We need something to loosen sand and leaves from the floor of a pool as the robot rolls over it, in either direction, so that two inlet slots can draw them in. The slots are 124 mm long and lie 72 mm each side of it.

It sits in a groove across the underside of the tray. The groove's roof is 15 mm above the pool floor, 11 mm wide there and 11.3 at its mouth, 5 mm deep, and 227 mm long. Pilot holes for 2.9 mm screws lie on its centreline, in the middle and 60 mm each side; the heads are 5.5 mm across. The robot presses down with only 8 N in all and is pushed by about 5 N, so drag must stay small. Chlorinated water; 40,000 a year.

With 5 N of push to spend, stiff bristles or a solid wiper would hold the robot back. I use thin soft fingers, moulded in TPE in one shot with their back, so nothing has to be tufted or glued.

There are 82 fingers in two rows. Each tapers from about 2.1 mm at the root to 1.3 mm at the tip, which lets it bend and also draws it from the mould. They end 15 mm below the seat, just at the floor. The pitch in a row is 4 mm, and the rows are staggered by half of that to cover each other's gaps.

The back is 172 mm long, so it sweeps well past both ends of the slots. At 10.4 mm wide and 3 mm thick it drops into the groove. The rows stand 3.9 mm off the centreline, which just clears the screw heads between them.

The part in CadQuery (millimetres):

```python
"""Brush. z = 0 is its seat, the groove's roof, 15 mm above the pool floor; the fingers point down, and y runs along the groove."""

import math
import cadquery as cq

SIGNS = (-1, 1)
CLEAR_SMALL = 3.2
BRUSH_HALF, BRUSH_Z, BRUSH_SCREWS = 5.7, 15, (-60, 0, 60)


def tan(degrees):
    return math.tan(math.radians(degrees))


def posts(points, z0, z1, d, draft=1.0):
    """Bosses or cored holes: d across at z1, growing toward their roots at z0."""
    height = z0 - z1
    cone = cq.Solid.makeCone(d / 2, d / 2 + height * tan(draft), height)
    return (
        cq.Workplane("XY", origin=(0, 0, z1))
        .pushPoints(points)
        .eachpoint(lambda loc: cone.moved(loc), useLocalCoordinates=True)
    )


BRUSH_BACK = 3

back = cq.Sketch().rect(2 * (BRUSH_HALF - 0.5), 2 * 86).vertices().fillet(2)
fingers = [(s * 3.9, 4 * k + s) for k in range(-20, 21) for s in SIGNS]
screws = [(0, y) for y in BRUSH_SCREWS]

result = (
    cq.Workplane("XY")
    .placeSketch(back)
    .extrude(-BRUSH_BACK, taper=1.0)
    .union(posts(fingers, 0.5 - BRUSH_BACK, -BRUSH_Z, 1.3, 1.8))
    .cut(posts(screws, 1, -BRUSH_BACK - 1, CLEAR_SMALL))
)
```
